A cargo drone stands on two skids, each a round tube 28 mm in diameter. A soft foot is wanted at both ends of each skid.

- From the skid's end, 335 mm of tube are free before the leg's fitting. A rubber plug of the same diameter adds 4 mm at the end.
- The fitting reaches 17.5 mm below the skid's axis and must stay off the ground.
- The foot must go on by hand, stay on in flight, and be replaceable in the field.
- Load on one foot: 576 N standing at full mass, 1.73 kN in a 3 g landing.
- Ground: gravel, concrete, wet grass, and trailer floors that should not be scratched.

Make 200 a year.

A thick foam tube cushions the landing, protects floors and needs no fastener. It is cut to length from extruded foam tube.

The bore is 27 mm for the 28 mm skid, so the foam grips by stretching and can still be twisted off. The outside diameter is 64 mm. That puts about 18 mm of foam under the skid and holds the leg's fitting 14.5 mm off hard ground before the foam is squeezed.

The length of 196 mm spreads the load. Under the tube, 576 N on 28 × 196 mm is 0.10 MPa standing, and a 3 g landing brings 0.32 MPa. The foam's grade must keep the fitting clear at that pressure, which has to be tested on a skid with its legs, because the skid bends too. In a 3 g landing, 1.73 kN at the foot's middle, 241 mm from the fitting, bends the free end of the aluminium tube with its 4 mm wall by about 5 mm. It also bends the 177 mm of tube between the two legs' fittings. As the legs yield, this tilts each fitting by up to 1.5°, which takes up to 7 mm more. That leaves the foam between 2 and 9.5 mm to give instead of 14.5 mm. The length also leaves more than 100 mm of bare skid beside the fitting. The sleeve is the same all round, so a worn one can be turned to a fresh side.

CAD program (build123d, mm):

```python
"""Foot sleeve."""

from build123d import *

SLEEVE_D = 64
SKID_D = 28
SLEEVE_L = 196
SLEEVE_GRIP = 1
DOWN = (Align.CENTER, Align.CENTER, Align.MAX)


def facing(origin, normal):
    """The place of a feature on a face with that outward normal."""
    return Location(Plane(origin, z_dir=normal))


def hole(d, depth):
    Cylinder(d / 2, depth, align=DOWN, mode=Mode.SUBTRACT)


d = SLEEVE_D
wall = (SLEEVE_D - SKID_D + SLEEVE_GRIP) / 2
length = SLEEVE_L
holes = ()

with BuildPart() as part:
    with BuildSketch():
        Circle(d / 2)
        Circle(d / 2 - wall, mode=Mode.SUBTRACT)
    extrude(amount=length)
    for z, normal, size in holes:
        with Locations(facing(Vector(0, 0, z) + Vector(normal) * d / 2, normal)):
            hole(size, d / 2)

result = part.part
```
